Joins an elbow actuator to the forearm tube at right angles. The datum is the face where the actuator's flange seats, positive toward the motor; 0° points along the tube.

- **Actuator:** body 103 mm, flange 125 mm, twelve M5 bolts on a 115 mm circle from 0°, 5 mm pins at 105° and 255°. Beyond 90 mm it carries a heater, which must stay free.
- **Tube:** titanium, its axis at 49 mm, its end 70 mm from the actuator's axis; the end is turned to 75.6 mm over 41 mm.
- **Cable drum:** four posts with 6.5 mm pilots and M4 screws, at radius 68 mm, 45° and every 90°.
- **Sensor plug:** 8 mm, in an 11 mm silicone grommet, at 180° and 21 mm, with 0.7 mm of float.
- **Connector:** on the motor side beside the tube, M3 screws 45.72 mm apart, rear body 7 × 37 × 5 mm, fed by a 4 mm lead in a 5.5 mm silicone sleeve.

The joint's peak is 1,140 N m. Temperatures reach −40 °C. Two a year.

The tube is titanium, so the fitting is too, and the joint between them does not work loose in the cold. The socket is 40 mm deep with a 3.1 mm wall. It leaves 0.08 mm all round for adhesive and has 16 radial holes for M4 screws in two staggered rows.

At 1,140 N m the socket sees 78 MPa, and roughly three times that beside a hole. That is close to the yield of pure titanium, so I use grade 5.

Round the actuator a 3 mm wall is enough. It is honed to 103 mm and stops at 90 mm, short of the heater. The bolts pull on an 8 mm flange, scalloped into thirteen ears. Four of them carry the drum's posts; the other nine and their holes hold nothing, and should be left off to save mass and milling. An 82 mm wide neck joins barrel and socket, bored to 60 mm to save mass. The connector sits over a 26 mm deep window in it, with a side hole for the lead. An 11 mm hole gives the sensor plug its float. At two a year it is milled from a block.

The model, in FreeCAD:

```python
"""Large barrel fitting. z = 0 is the tube's axis, so the datum face lies at z = -49; +z runs toward the motor, +x along the tube."""

import math
import FreeCAD as App
import Part
from FreeCAD import Vector

TUBE_END = 37.8
SOCKET_R, SOCKET_DEPTH, SOCKET_PITCH = 41, 40, 18
SOCKET_SCREWS = 8  # in each of two staggered rows
PRESS = 0.01
BOND = 0.04
PITCH = {2.5: 0.45, 3: 0.5, 4: 0.7, 5: 0.8, 6: 1, 8: 1.25}
CLEAR = {2.5: 2.9, 3: 3.4, 4: 4.5, 5: 5.5, 6: 6.6, 8: 9}
DRILL_POINT = math.tan(math.radians(20))
REAM_STOCK = 0.2
STANDOFF_PILOT = 6.5
STANDOFF_SEAT = 3
SEAT, EAR = -49, 6
FLANGE_PINS = (105, 255)
PLUG_HOLE, PLUG_BODY = 22.86, (7, 37, 5)  # micro-D shell of 100 ways, MIL-DTL-83513; its rear body
PLUG_WELL = 26
PLUG_WAY = 5.5
PLUG_WAY_Z = 28
RESOLVER_W = 14
GROMMET_D = 11
FLANGE_BOLTS = 12

body_r, flange_r, bolt, bolt_r, flange_t = 51.5, 62.5, 5, 57.5, 8
race_w, rows, race_front = 10, 2, -57
resolver = (race_front + rows * race_w, race_front + rows * race_w + RESOLVER_W)
barrel_r, barrel_top, neck_half, neck_x, neck_bore = 54.5, 41, 41, 70, 30
ear_r, ears = 68, [22.5 * k for k in range(2, 15)]

UP, DOWN = Vector(0, 0, 1), Vector(0, 0, -1)
ALONG, BACK = Vector(1, 0, 0), Vector(-1, 0, 0)


def polar(r, angle, z=0):
    return Vector(r * math.cos(math.radians(angle)), r * math.sin(math.radians(angle)), z)


def circle_of(r, count, start=0, z=0):
    return [polar(r, start + 360 * k / count, z) for k in range(count)]


def turned(x, y, angle):
    return App.Rotation(UP, angle).multVec(Vector(x, y, 0))


def flipped(p):
    return Vector(p.x, -p.y, p.z)


def line(a, b):
    return Part.LineSegment(a, b).toShape()


def arc(a, through, b):
    return Part.Arc(a, through, b).toShape()


def bend(a, centre, b):
    """The short arc from a to b about a centre."""
    half = (a - centre) + (b - centre)
    return arc(a, centre + half * ((a - centre).Length / half.Length), b)


def pad(edges, z0, z1):
    """Extrudes a closed outline from z0 to z1."""
    solid = Part.Face(Part.Wire(edges)).extrude(Vector(0, 0, z1 - z0))
    return solid.translated(Vector(0, 0, z0))


def drill(points, way, d, depth):
    """Plain holes from a face into the work."""
    return [Part.makeCylinder(d / 2, depth, p, way) for p in points]


def blind(points, way, d, depth, core, beyond):
    tools = drill(points, way, d, depth)
    tools += drill([p + way * depth for p in points], way, core, beyond)
    tools += [Part.makeCone(core / 2, 0, core / 2 * DRILL_POINT, p + way * (depth + beyond), way) for p in points]
    return tools


def tap(points, way, d, depth):
    """Blind threads, drilled three pitches deeper."""
    return blind(points, way, d, depth, d - PITCH[d], 3 * PITCH[d])


def ream(points, way, d, depth):
    return blind(points, way, d, depth, round(d - REAM_STOCK, 1), 1.5)


def lead_in(at, way, r, by=0.5):
    return Part.makeCone(r + by, r, by, at, way)


def socket_screws(mouth):
    """The radial screw holes of a tube joint along x."""
    tools = []
    for row in (0, 1):
        for k in range(SOCKET_SCREWS):
            angle = math.radians(360 / SOCKET_SCREWS * (k + row / 2 + 0.25))
            out = Vector(0, math.cos(angle), math.sin(angle))
            at = Vector(mouth - 11 - row * SOCKET_PITCH, 0, 0) + out * (SOCKET_R + 1)
            tools.append(Part.makeCylinder(CLEAR[4] / 2, 6, at, out * -1))
    return tools


def barrel_flange():
    """The scalloped flange of a barrel; four of its ears carry the drum."""
    r = 3.5  # inside corners, rounded for the cutter
    x, y = ear_r * math.cos(math.radians(45)) + EAR, ear_r * math.sin(math.radians(45))
    corner = Vector(neck_x, neck_half, 0)
    root = Vector(x + r, neck_half, 0)
    centre = Vector(x + r, neck_half + r, 0)
    rise = Vector(x, neck_half + r, 0)
    shoulder = Vector(x, y, 0)
    edges = [line(corner, root), bend(root, centre, rise), line(rise, shoulder)]

    foot = math.sqrt((flange_r + r) ** 2 - (EAR + r) ** 2)
    scale = flange_r / (flange_r + r)
    start = shoulder
    for a, b in zip(ears, ears[1:]):
        c0, c1 = turned(foot, EAR + r, a), turned(foot, -EAR - r, b)
        p0, p1 = turned(ear_r, EAR, a), turned(foot, EAR, a)
        p2, p3 = c0 * scale, c1 * scale
        p4, p5 = turned(foot, -EAR, b), turned(ear_r, -EAR, b)
        edges += [
            arc(start, polar(ear_r + EAR, a), p0),
            line(p0, p1),
            bend(p1, c0, p2),
            bend(p2, Vector(0, 0, 0), p3),
            bend(p3, c1, p4),
            line(p4, p5),
        ]
        start = p5

    edges += [
        arc(start, polar(ear_r + EAR, ears[-1]), flipped(shoulder)),
        line(flipped(shoulder), flipped(rise)),
        bend(flipped(rise), flipped(centre), flipped(root)),
        line(flipped(root), flipped(corner)),
        line(flipped(corner), corner),
    ]
    return edges


def barrel_side():
    """A barrel with its neck toward +x, seen along the axis."""
    r = 11
    corner = Vector(neck_x, neck_half, 0)
    centre = Vector(math.sqrt((barrel_r + r) ** 2 - (neck_half + r) ** 2), neck_half + r, 0)
    on_neck = Vector(centre.x, neck_half, 0)
    on_barrel = centre * (barrel_r / (barrel_r + r))
    return [
        line(corner, on_neck),
        bend(on_neck, centre, on_barrel),
        arc(on_barrel, Vector(-barrel_r, 0, 0), flipped(on_barrel)),
        bend(flipped(on_barrel), flipped(centre), flipped(on_neck)),
        line(flipped(on_neck), flipped(corner)),
        line(flipped(corner), corner),
    ]


def barrel_holes():
    in_neck = lambda p: p.x > 1 and abs(p.y) < neck_half
    flange_holes = circle_of(bolt_r, FLANGE_BOLTS, z=SEAT)
    tools = tap([p for p in flange_holes if in_neck(p)], UP, bolt, 12)
    tools += drill([p for p in flange_holes if not in_neck(p)], UP, bolt, flange_t)  # M5 threads too, right through the flange, drawn at full diameter
    tools += drill([polar(bolt_r, angle, SEAT) for angle in FLANGE_PINS], UP, bolt - 2 * PRESS, flange_t)
    tools += drill([polar(ear_r, angle, SEAT) for angle in ears], UP, CLEAR[4], flange_t)
    tools += ream(circle_of(ear_r, 4, 45, SEAT), UP, STANDOFF_PILOT + PRESS, STANDOFF_SEAT)
    # Where the resolver is plugged in, opposite the link
    tools += drill([Vector(-barrel_r - 1, 0, sum(resolver) / 2 + 2)], ALONG, GROMMET_D, 7)
    return tools


def plug_cutout(x):
    """Passes the rear body of a joint plug."""
    across, along = PLUG_BODY[0] / 2 + 1, PLUG_BODY[1] / 2 + 1
    well = Part.makeBox(2 * across, 2 * along, PLUG_WELL, Vector(x - across, -along, SOCKET_R - PLUG_WELL))
    return well.makeFillet(3.2, [e for e in well.Edges if e.BoundBox.ZLength > 1])


mouth = neck_x + SOCKET_DEPTH
plug_x = neck_x - 7

body = pad(barrel_side(), SEAT, SOCKET_R)
body = body.fuse(pad(barrel_flange(), SEAT, SEAT + flange_t)).removeSplitter()
body = body.fuse(Part.makeCylinder(SOCKET_R - 0.02, SOCKET_DEPTH, Vector(neck_x, 0, 0), ALONG)).removeSplitter()

# The bore in which a link tube is bonded and screwed
socket_r = TUBE_END + 2 * BOND
body = body.cut(Part.makeCylinder(socket_r, SOCKET_DEPTH, Vector(mouth, 0, 0), BACK))
body = body.cut(lead_in(Vector(mouth, 0, 0), BACK, socket_r))
body = body.cut(socket_screws(mouth))

body = body.cut(Part.makeCylinder(neck_bore, neck_x, Vector(0, 0, 0), ALONG))
body = body.cut(Part.makeCylinder(body_r, barrel_top - SEAT, Vector(0, 0, SEAT), UP))
body = body.cut(lead_in(Vector(0, 0, SEAT), UP, body_r, by=0.8))
body = body.cut(barrel_holes())

body = body.cut(tap([Vector(plug_x, y, SOCKET_R) for y in (-PLUG_HOLE, PLUG_HOLE)], DOWN, 3, 6))
body = body.cut(plug_cutout(plug_x))
body = body.cut(drill([Vector(plug_x, neck_half, PLUG_WAY_Z)], Vector(0, -1, 0), PLUG_WAY, neck_half - 15))

result = body.removeSplitter()
Part.show(result)
```
